Customers of a delivery robot type their code on a flat touch screen in its curved tail. The part to design carries the screen behind the opening in the shell.

Datum: outer skin at the centre of the opening.

- Opening: 176 x 116 mm, corner radius 8 mm, in 3 mm plastic.
- Skin: bowed sideways with a 900 mm radius, leaning about 3° toward the nose at the top.
- Screen: 178 x 118 x 10 mm, 260 g, upright, its front 13 mm inside the datum. It is put in from the inside.
- At least 160 x 100 mm must stay visible.
- Firm finger presses anywhere on the glass.
- Rain runs down the tail and must not get in round the screen.
- No visible screws.
- Production: 100 a year.

A flat screen behind a bowed, leaning skin leaves a gap that changes all the way round. The frame takes up that change: at mid-width it is about 16 mm deep along the lower edge and 9 mm along the upper one, and some 4 mm less toward the ends. Sintered PA12 gives such a shape directly, with no tool to pay off over 100 pieces.

The frame measures 175.2 x 115.2 mm outside, which fits the opening with 0.4 mm round it, and ends 0.5 mm under the skin. Its window is 167 x 107 mm. That leaves a flat rear land about 4 mm wide, on which the screen is glued. The glue line runs all round, so it also keeps the rain out and needs no screws.

Finger presses push the screen away from this glue, so the land must be continuous.

A flange of 186 x 126 mm, about 2.3 mm thick, follows the shell's inner face and is bonded there. It stands out some 5 mm beyond the frame on every side.

CAD program (CadQuery, mm):

```python
"""Screen bezel, drawn in its place on the robot: the origin lies on the floor under the rear axle, +y points to the tail and +z up.
The datum, on the outer skin at the centre of the opening, is at about (0, 214, 660)."""

import math
import cadquery as cq

WALL = 3
BOND = 0.19
END_R, SIDE_R, WAIST_Y = 900, 3500, -148
UPPER = ((350, 267, -566, 228, 122, 90), (460, 260, -555, 224, 122, 89), (570, 250, -539, 219, 123, 88),
         (680, 238, -519, 213, 124, 87), (780, 226, -497, 207, 125, 86), (850, 216, -479, 202, 126, 85))
SCREEN_WINDOW, SCREEN_Z, SCREEN_Y = (176, 116, 8), 660, 201


def tangents(a, ra, b, rb, r, side):
    """Where a corner of radius r touches the arcs about a and b from inside."""
    span, way = (b - a).Length, (b - a).normalized()
    run = ((ra - r) ** 2 - (rb - r) ** 2 + span ** 2) / (2 * span)
    centre = a + way * run + cq.Vector(-way.y, way.x) * (side * math.sqrt((ra - r) ** 2 - run ** 2))
    return a + (centre - a) * (ra / (ra - r)), b + (centre - b) * (rb / (rb - r))


def arcs(points, radii):
    line = cq.Workplane("XY").moveTo(points[0].x, points[0].y)
    for p, r in zip(points[1:], radii):
        line = line.radiusArc((p.x, p.y), -r)
    return line.wire().val()


def plan(w, nose, tail, front_r, rear_r, inset=0):
    """A level outline of the body: bowed nose, flanks and tail, and four round corners."""
    flank = cq.Vector(w - SIDE_R, WAIST_Y)
    a, b = tangents(cq.Vector(0, nose + END_R), END_R - inset, flank, SIDE_R - inset, front_r - inset, 1)
    d, c = tangents(cq.Vector(0, tail - END_R), END_R - inset, flank, SIDE_R - inset, rear_r - inset, -1)
    points = [a, b, c, d, *(cq.Vector(-p.x, p.y) for p in (d, c, b, a)), a]
    return arcs(points, [r - inset for r in (front_r, SIDE_R, rear_r, END_R, rear_r, SIDE_R, front_r, END_R)])


def leaning(rows, column):
    """Each row with the angle at which that column grows along the rows."""
    pairs = [(rows[max(k - 1, 0)], rows[min(k + 1, len(rows) - 1)]) for k in range(len(rows))]
    return [(row, math.atan2(b[column] - a[column], b[0] - a[0])) for row, (a, b) in zip(rows, pairs)]


def body(rows, inset=0):
    """The solid through level outlines, or the one that lies inset under its surface."""
    outlines = [plan(*row[1:], inset * math.cos(lean)).moved(cq.Location((0, 0, row[0] + inset * math.sin(lean))))
                for row, lean in leaning(rows, 1)]
    return cq.Workplane(obj=cq.Solid.makeLoft(outlines))


def window(w, h, r):
    """A block with round corners that runs through the skin at the screen."""
    return (cq.Workplane("XZ", origin=(0, SCREEN_Y, SCREEN_Z))
            .rect(w, h).extrude(-30)
            .edges("|Y").fillet(r))


w, h, r = SCREEN_WINDOW
bezel = (
    body(UPPER, WALL + BOND)
    .intersect(window(w + 10, h + 10, r + 5))
    .cut(body(UPPER, WALL + 2.5))
    .union(window(w - 0.8, h - 0.8, r).intersect(body(UPPER, 0.5)))
    .cut(window(w - 9, h - 9, r - 4))
)

result = bezel
```
